Where a robot's upper arm tube meets each joint there's a ring of screws that people would touch and see. Cover it.

Measure from the joint's round face, 115.5 mm across. An 85 mm tube rises from its centre. On the face a 110 mm disc stands 2 mm high and carries twelve M4 cap heads, 7 across and 4 high, on a 102 mm circle. Six M5 button heads, 9.5 across and 2.75 high, sit on the tube 9 mm up. The tube has a groove from 20.3 to 23 mm, with its floor 84 mm across.

Fitters must get at both sets of screws with the tube in place, and nothing may pinch or scratch a hand. No load otherwise; 0 to 45 °C, splashes. Two per arm, 4,000 a year.

A cover in one piece has no joint that could pinch a hand, but it must stretch to pass the tube and grip its groove, so it is a soft ring, moulded in TPE. It slides back along the tube for service and snaps home without fasteners.

Its lip is 2.5 mm thick with a bore of 82.3 mm, so it sits in the 84 mm groove stretched by 2 %. On the way there it passes the 85 mm tube at about 3 %.

The skirt starts flush with the joint at 115.5 mm, runs nearly straight for 9 mm and then cones in to 93 mm at 23 mm height, with a rounded knee and top edge. With a wall of about 2 mm it clears the M4 heads by 1 mm and the M5 heads by several.

Both faces narrow toward the lip, so the core and the ring leave the mould one way, with no undercut.

The model, in FreeCAD:

```python
"""Collar. Soft, and drawn at its free size. It is slid back along the tube to reach the screws."""

import math

import FreeCAD as App
import Part
from FreeCAD import Vector

BRANCH_D = 115.5
COLLAR_LENGTH, COLLAR_KNEE, COLLAR_TOP_D, COLLAR_WALL = 23, 9, 93, 2
COLLAR_BORE = 82.3
COLLAR_LIP = 2.5


def half_section(outside, inside=(), rounds=()):
    """The face between two runs of (diameter, z) corners, to revolve about z. rounds: (corner, radius)."""
    corners = [*outside, *reversed(inside)]
    points = [Vector(d / 2, 0, z) for d, z in corners]
    radii = dict(rounds)
    arcs = []
    for i, corner in enumerate(corners):
        point = points[i]
        if corner not in radii:
            arcs.append((point, None, point))
            continue
        radius = radii[corner]
        back = (points[i - 1] - point).normalize()
        ahead = (points[(i + 1) % len(points)] - point).normalize()
        half_angle = back.getAngle(ahead) / 2
        reach = radius / math.tan(half_angle)
        middle = point + (back + ahead).normalize() * (radius / math.sin(half_angle) - radius)
        arcs.append((point + back * reach, middle, point + ahead * reach))

    edges = []
    for i, (start, middle, end) in enumerate(arcs):
        edges.append(Part.LineSegment(arcs[i - 1][2], start).toShape())
        if middle is not None:
            edges.append(Part.Arc(start, middle, end).toShape())
    return Part.Face(Part.Wire(edges))


def collar_profile():
    d, bore, roof, walls = BRANCH_D, COLLAR_BORE, COLLAR_LENGTH - COLLAR_LIP, 2 * COLLAR_WALL
    return ([(d, 0), (d - 0.4, COLLAR_KNEE), (COLLAR_TOP_D, COLLAR_LENGTH), (bore, COLLAR_LENGTH)],
            [(d - walls, 0), (d - 0.4 - walls, COLLAR_KNEE - 0.7), (COLLAR_TOP_D - 1, roof), (bore, roof)])


outside, inside = collar_profile()
section = half_section(outside, inside, [(outside[1], 12), (outside[2], 4), (inside[1], 12 - COLLAR_WALL), (inside[2], 2)])
collar = section.revolve(Vector(0, 0, 0), Vector(0, 0, 1), 360)

result = collar
Part.show(result)
```
